This ring is the mounting flange of a robot gear unit and the outer race of its output bearing. Quantity: 3,000 a year. Measure from its rear face, z = 0, forward positive.

- Crossed rollers, 6 mm diameter and 5.8 mm long, run on an 85 mm circle at z = 7.4, at 45° to the axis. The worst roller presses with 3,100 N.
- The inner race is 84 mm outside. An 84 × 94 × 5 lip seal closes the gap ahead of the rollers.
- The host's 110 mm bore takes the front 8 mm, h7. A plate's 110 mm skirt covers the rear 3.2 mm.
- Twelve M4 bolts pass through on a 102 mm circle, from 15° at 30° pitch. On the same circle, M3 screws enter 4.6 mm from the rear at 0° and 180°, and 3 × 12 dowels are held at 90° and 270°, standing out 6.5 mm.
- A 90 × 1.5 O-ring seals the rear face.
- That face clamps the 3.3 mm rim of the flexspline, a thin steel cup, against the plate. Inside an 88 mm circle the cup's 0.35 mm diaphragm flexes, flush with the rim, and the ring must not touch it there.
- The output's cover turns ahead of z = 27.7.

Race and flange are one ring, because a separate race would need another fit between the rollers and the bolts. 100Cr6 takes the contact pressure once hardened. It is forged as a ring, turned, drilled, induction hardened at the raceway only, and ground.

The raceway is a right-angled vee with a 1.1 mm relief at its root for the grinding wheel. The root reaches a radius of 46.74 mm and the bolt holes begin at 48.75 mm, leaving a 2.0 mm web. Hardening is therefore kept to about 1 mm deep, so the metal at the holes stays soft.

The width is 18.7 mm. That leaves about 2 mm of land between the vee and the chamfer of the seal's seat, and sinks the seal 0.3 mm below the front face.

The M3 threads are 9 mm deep from the rear, with a 3.3 mm hole running on to the front. Dowel holes are 2.98 mm for a press fit. The rear face carries the O-ring groove, 1.15 mm deep.

The part in FreeCAD (millimetres):

```python
"""Outer ring. The mounting flange: outer raceway, seat of the main seal, twelve bolt holes and two small holes for the plate's screws."""

import FreeCAD as App
import Part
from FreeCAD import Vector
from math import cos, radians, sin, sqrt, tan

PILOT_PLAY = 0.01  # comes off the shaft of each pilot
EDGE = 0.5  # chamfer of outside edges and lead-ins
BREAK = 0.3  # chamfer of small edges and hole mouths
POINT = 118  # drill point
BOLT_HOLE_D = 4.5
FLANGE_PCD, FLANGE_BOLTS = 102, 12
SCREW_D = 3
PLATE_SCREWS, SMALL_HOLE_D = 2, 3.3
PLATE_THREAD = 9
DOWELS = 2
DOWEL_ANGLE = 90
DOWEL_PRESS_D = 2.98
DOWEL_DEPTH = 5.5
DOWEL_DRILL_D = 2.8
DOWEL_DRILLED = 6.5
BIG_RING, BIG_GROOVE_W, BIG_GROOVE = (90, 1.5), 2.5, 1.15
MAIN_SEAL = (84, 94, 5)
SEAL_SINK = 0.3
PLATE_T = 4
FLANGE_D = 110  # h7
PILOT_W, PILOT_LINE, LINE_ROOT_R = 8, 0.6, 0.25  # a fine vee groove with flanks at 45 degrees ends the flange's pilot
OUTER_W = 18.7
OUTER_BORE = 86
DIAPHRAGM_GAP, RACE_Z = 0.7, 6.7  # behind the inner ring, and from its rear face to the raceway
ROLLER_D = 6
ROLLER_PCD = 85
RELIEF_W = 1.1  # grinding relief at the root of each vee
RIM_T = 3.3
RIM_AT = PLATE_T
OUTER_AT = RIM_AT + RIM_T
INNER_AT = OUTER_AT + DIAPHRAGM_GAP
RACE_AT = INNER_AT + RACE_Z
VEE = ROLLER_D / sqrt(2)  # from a roller's centre to the root of each raceway
BIG_GROOVE_R = sum(BIG_RING) / 2


def ring_of(pcd, count, start=0.0):
    return [(pcd / 2 * cos(radians(start + 360 * k / count)), pcd / 2 * sin(radians(start + 360 * k / count))) for k in range(count)]


FLANGE_BOLT_XY = ring_of(FLANGE_PCD, FLANGE_BOLTS, 180 / FLANGE_BOLTS)
PLATE_SCREW_XY = ring_of(FLANGE_PCD, PLATE_SCREWS)
FLANGE_DOWEL_XY = ring_of(FLANGE_PCD, DOWELS, DOWEL_ANGLE)


def section(*corners):
    """Half a section as (radius, z), to revolve about z. A third number chamfers that corner, or rounds it if negative."""
    points = [Vector(corner[0], 0, corner[1]) for corner in corners]
    bends = []  # the points of each corner: one if sharp, two if chamfered, three if rounded
    for i, corner in enumerate(corners):
        point = points[i]
        if len(corner) == 2:
            bends.append([point])
            continue
        size = corner[2]
        back = (points[i - 1] - point).normalize()
        ahead = (points[(i + 1) % len(points)] - point).normalize()
        if size > 0:
            bends.append([point + back * size, point + ahead * size])
        else:
            radius, half = -size, back.getAngle(ahead) / 2
            reach = radius / tan(half)
            middle = (back + ahead).normalize() * (radius / sin(half) - radius)
            bends.append([point + back * reach, point + middle, point + ahead * reach])
    edges = []
    for i, bend in enumerate(bends):
        if len(bend) == 2:
            edges.append(Part.LineSegment(*bend).toShape())
        elif len(bend) == 3:
            edges.append(Part.Arc(*bend).toShape())
        edges.append(Part.LineSegment(bend[-1], bends[(i + 1) % len(bends)][0]).toShape())
    return Part.Face(Part.Wire(edges))


def turned(profile):
    return profile.revolve(Vector(0, 0, 0), Vector(0, 0, 1), 360)


def bore(d, depth, mouth=0.0, drill_d=None, drilled=None):
    """A hole's solid from z = 0 down: its chamfered mouth, and the drilled end with its point under a thread or reamed length."""
    corners = [(0, 0), (d / 2 + mouth, 0), *([(d / 2, -mouth)] if mouth else []), (d / 2, -depth)]
    if drill_d:
        corners += [(drill_d / 2, -depth), (drill_d / 2, -drilled), (0, -drilled - drill_d / 2 / tan(radians(POINT / 2)))]
    else:
        corners += [(0, -depth)]
    return turned(section(*corners))


def down(z, points):
    """Places for holes that go in from a face that looks toward the cover."""
    return [App.Placement(Vector(x, y, z), App.Rotation()) for x, y in points]


def up(z, points):
    """Places for holes that go in from a face that looks to the rear."""
    return [App.Placement(Vector(x, y, z), App.Rotation(Vector(1, 0, 0), 180)) for x, y in points]


def drill(shape, hole, places):
    return shape.cut([hole.transformed(place.toMatrix()) for place in places])


def face_groove(r, width, z0, z1):
    return section((r - width / 2, z0), (r + width / 2, z0), (r + width / 2, z1), (r - width / 2, z1))


def raceway(z):
    """The square room in which the crossed rollers run, with a relief at both roots."""
    r, w = ROLLER_PCD / 2, RELIEF_W / 2
    return section((r, z + VEE), (r + VEE - w, z + w), (r + VEE, z + w), (r + VEE, z - w), (r + VEE - w, z - w),
                   (r, z - VEE), (r - VEE + w, z - w), (r - VEE, z - w), (r - VEE, z + w), (r - VEE + w, z + w))


r, seat, line = (FLANGE_D - PILOT_PLAY) / 2, OUTER_W - MAIN_SEAL[2] - SEAL_SINK, OUTER_W - PILOT_W
ring = turned(section((OUTER_BORE / 2, 0, 2 * EDGE), (r, 0, EDGE), (r, line - PILOT_LINE), (r - PILOT_LINE / 2, line - PILOT_LINE / 2, -LINE_ROOT_R), (r, line),
                      (r, OUTER_W, EDGE), (MAIN_SEAL[1] / 2, OUTER_W, BREAK), (MAIN_SEAL[1] / 2, seat, -EDGE), (OUTER_BORE / 2, seat, BREAK)))
ring = ring.cut(turned(raceway(RACE_AT - OUTER_AT)))
ring = ring.cut(turned(face_groove(BIG_GROOVE_R, BIG_GROOVE_W, 0, BIG_GROOVE)))
ring = drill(ring, bore(BOLT_HOLE_D, OUTER_W, BREAK), down(OUTER_W, FLANGE_BOLT_XY))
ring = drill(ring, bore(SMALL_HOLE_D, OUTER_W - PLATE_THREAD, BREAK), down(OUTER_W, PLATE_SCREW_XY))
ring = drill(ring, bore(SCREW_D, PLATE_THREAD, BREAK), up(0, PLATE_SCREW_XY))
ring = drill(ring, bore(DOWEL_PRESS_D, DOWEL_DEPTH, BREAK, DOWEL_DRILL_D, DOWEL_DRILLED), up(0, FLANGE_DOWEL_XY))

result = ring
Part.show(result)
```
